Each arm of a four-rotor drone is a round tube, and the motor's flat seat has to be held in its open end. This part fills the gap between them.

- Tube: 22 mm outside, 20.4 inside. Datum: the tube's mouth, on its axis.
- The seat enters at mid height with a tongue 14 wide, 3 thick and 28 long.
- A 2 mm spring pin passes vertically through tube and tongue, 6 mm inside the mouth. It must grip those two only.
- Three motor leads of 2.6 mm run out above the tongue, past the pin.
- The motor pulls up with 14 N, 23 mm outside the mouth, and twists with up to 0.24 N m.
- It stays in for life.
- Mass at the arm's end should be low.
- 80 a year.

A slot, a cable way and a blind hollow in one small plug would be slow to machine, and 80 a year won't pay for a mould. It is printed in PA12 powder, which needs no supports inside the hollow.

The body is 20.1 mm across, which leaves 0.15 mm all round for adhesive in the tube, and 30 mm long to take the whole tongue. Over 28 mm of tongue, the motor's pull gives only 14 x 23/28 = 11.5 N at the inner end.

The slot is 14.3 x 3.3 mm, again with room for adhesive. Above it the cable way is 11.6 mm wide. The pin stands in its middle and leaves 4.8 mm on each side, so two leads pass one above the other on one side and the third on the other.

The pin hole is 2.6 mm, so the pin grips only metal. Below the slot the plug is hollow to save mass, with a 1.5 mm wall closing its outer end.

The part in CadQuery (millimetres):

```python
"""Tip plug. Fills the tube's mouth: a slot for the seat's tongue, over it the way for the motor leads, and a hollow under it."""

import cadquery as cq

ARM_D = 22
ARM_TO = 302
SEAT_T = 3
TONGUE_W = 14
PLUG_D, PLUG_L, PLUG_WALL, PLUG_WAY = 20.1, 30, 1.5, 11.6
PLUG_PLAY, PLUG_PIN_D = 0.3, 2.6  # the adhesive fills the play
TIP_PIN_R = 296

way = (
    cq.Sketch()
    .circle(PLUG_D / 2 - PLUG_WALL)
    .push([(0, PLUG_D / 2)])
    .rect(PLUG_WAY, PLUG_D, mode="i")
)
hollow = (
    cq.Sketch()
    .circle(PLUG_D / 2 - PLUG_WALL)
    .push([(0, -(SEAT_T + PLUG_PLAY) / 2 - PLUG_WALL - PLUG_D / 2)])
    .rect(PLUG_D, PLUG_D, mode="i")
)
slot = cq.Workplane("YZ").rect(TONGUE_W + PLUG_PLAY, SEAT_T + PLUG_PLAY).extrude(-PLUG_L)
pin = (
    cq.Workplane("XY", origin=(TIP_PIN_R - ARM_TO, 0, 0))
    .circle(PLUG_PIN_D / 2)
    .extrude(ARM_D / 2, both=True)
)

plug = (
    cq.Workplane("YZ")
    .circle(PLUG_D / 2)
    .extrude(-PLUG_L)
    .faces("<X")
    .edges()
    .chamfer(0.5)
    .cut(cq.Workplane("YZ").placeSketch(way).extrude(-PLUG_L))
    .cut(slot)
    .cut(cq.Workplane("YZ", origin=(-PLUG_L, 0, 0)).placeSketch(hollow).extrude(PLUG_L - PLUG_WALL))
    .cut(pin)
)

result = plug
```
